- Body of a small two-pole DC motor: it joins the end shields, holds the magnets and returns their flux, 1.2 mWb a pole.
- Datum: rear shield's shoulder, z = 0. Angles count from the lead exit.
- Shields: 49.46 mm spigots, 3 mm long at the rear and 4 mm in front; front shoulder at z = 137; rims 54 mm across. Bolts clamp with 2.4 kN.
- Magnets: bonded, outer radius 23.45 mm, z = 31.5 to 121.5, centred at 45° and 225°. They need a rear stop and must run true to the front spigot; the air gap is 0.5 mm.
- Clip tongues at 135° and 315°: 5.8 mm wide, reaching radius 23.1 mm; 7.6 mm heads hook behind an edge at z = 28.5.
- Brush gear needs radius 24.6 mm free up to z = 28.
- Grommet at 0°: neck 8 mm wide, top rounded about z = 5.5, groove from radius 24.75 to 27 mm.
- Carrier key at 90°: 10 mm wide, 1 mm high, on the rear end.
- 20,000 a year.

The tube is a magnetic part first, so it is mild steel, sawn from 54 × 4.5 mm drawn tube. Bored to 47 mm, it keeps 3.5 mm of wall behind the magnets. Half a pole's 0.6 mWb would mean 1.9 T within the magnets' length, but the flux also spreads into the ends; over the full section of about 440 mm² it is 1.4 T.

The magnet seat and the front 49.5 mm register are bored in one chucking, so the stock's wall error doesn't reach the air gap. A 2 mm cone leads from one to the other.

A ring of the drawn 45 mm bore, 3 mm long, stays as the magnets' stop. Two broached keyways, 6 mm wide and out to radius 23.3 mm, let the tongues through, and their heads catch behind the ring. Behind it the bore opens to 49.5 mm for the brushes.

The grommet's notch is 8 mm wide. The key's notch is 10.4 mm wide and 1.2 mm deep, so the key never holds the shield off the tube's end. The outside is painted with the inside masked.

The part in FreeCAD (millimetres):

```python
"""Tube."""

import FreeCAD as App
import Part
from FreeCAD import Vector

BODY_D, TUBE_BORE, TUBE_L = 54, 47, 137  # the wall is the yoke; the magnets' seat is bored H8 in one chucking with the front register
STOP_BORE, STOP_L = 45, 3  # a ring of the drawn bore is left as the magnets' stop
KEYWAY_W, KEYWAY_R = 6, 23.3  # two keyways in that ring clock the field
REGISTER_D, REGISTER_L = 49.5, 5  # H7 seats of the shields
SEAT_LEAD_IN = 2  # the cone from the front register down to the magnets' seat
EDGE = 0.3
KEY_ANGLE, KEY_W, KEY_T, KEY_PLAY = 90, 10, 1, 0.2
FRONT_RIM = 4
TIE_ANGLES = (135, 315)
MAGNET_L = 45
LAMINATION_T = 0.5
LAMINATIONS = 150
CORE_L = LAMINATIONS * LAMINATION_T
NOTCH_W = 8
GROMMET_Z = 5.5
Z_JOINT = -FRONT_RIM - TUBE_L
Z_CORE = -102
Z_FIELD = Z_CORE + CORE_L / 2
STOP_H = Z_FIELD - MAGNET_L - Z_JOINT


def profile(*points):
    """A closed outline through (r, z) points; a third number rounds that square corner."""
    corners = [Vector(p[0], 0, p[1]) for p in points]
    bends = []
    for i, p in enumerate(points):
        corner = corners[i]
        if len(p) == 3:
            radius = p[2]
            start = corner + (corners[i - 1] - corner).normalize() * radius
            end = corner + (corners[(i + 1) % len(corners)] - corner).normalize() * radius
            center = start + end - corner
            middle = center + (corner - center).normalize() * radius
            bends.append((start, middle, end))
        else:
            bends.append((corner,))
    edges = []
    for i, bend in enumerate(bends):
        edges.append(Part.LineSegment(bends[i - 1][-1], bend[0]).toShape())
        if len(bend) == 3:
            edges.append(Part.Arc(*bend).toShape())
    return Part.Face(Part.Wire(edges))


def arch(width, foot, x):
    """The U of the grommet and of its notch, seen from outside the tube."""
    left, right = Vector(x, -width / 2, GROMMET_Z), Vector(x, width / 2, GROMMET_Z)
    legs = Part.makePolygon([left, Vector(x, -width / 2, foot), Vector(x, width / 2, foot), right])
    top = Part.Arc(right, Vector(x, 0, GROMMET_Z + width / 2), left).toShape()
    return Part.Face(Part.Wire(legs.Edges + [top]))


outer, bore, seat, stop = BODY_D / 2, TUBE_BORE / 2, REGISTER_D / 2, STOP_BORE / 2
end = [(seat, EDGE), (seat + EDGE, 0), (outer - EDGE, 0), (outer, EDGE)]
inside = [(seat, TUBE_L - REGISTER_L), (bore, TUBE_L - REGISTER_L - SEAT_LEAD_IN), (bore, STOP_H, 0.4), (stop, STOP_H), (stop, STOP_H - STOP_L), (seat, STOP_H - STOP_L, 0.4)]
origin, axis = Vector(0, 0, 0), Vector(0, 0, 1)

tube = profile(*end, *[(r, TUBE_L - z) for r, z in reversed(end)], *inside).revolve(origin, axis, 360)
keyways = Part.makeBox(2 * KEYWAY_R, KEYWAY_W, TUBE_L, Vector(-KEYWAY_R, -KEYWAY_W / 2, 0))
tube = tube.cut(keyways.rotated(origin, axis, TIE_ANGLES[0]))
tube = tube.cut(arch(NOTCH_W, -1, bore - 2).extrude(Vector(6, 0, 0)))
key = Part.makeBox(8, KEY_W + 2 * KEY_PLAY, KEY_T + KEY_PLAY, Vector(bore - 4, -KEY_W / 2 - KEY_PLAY, 0))
tube = tube.cut(key.rotated(origin, axis, KEY_ANGLE))

result = tube.removeSplitter()
Part.show(result)
```
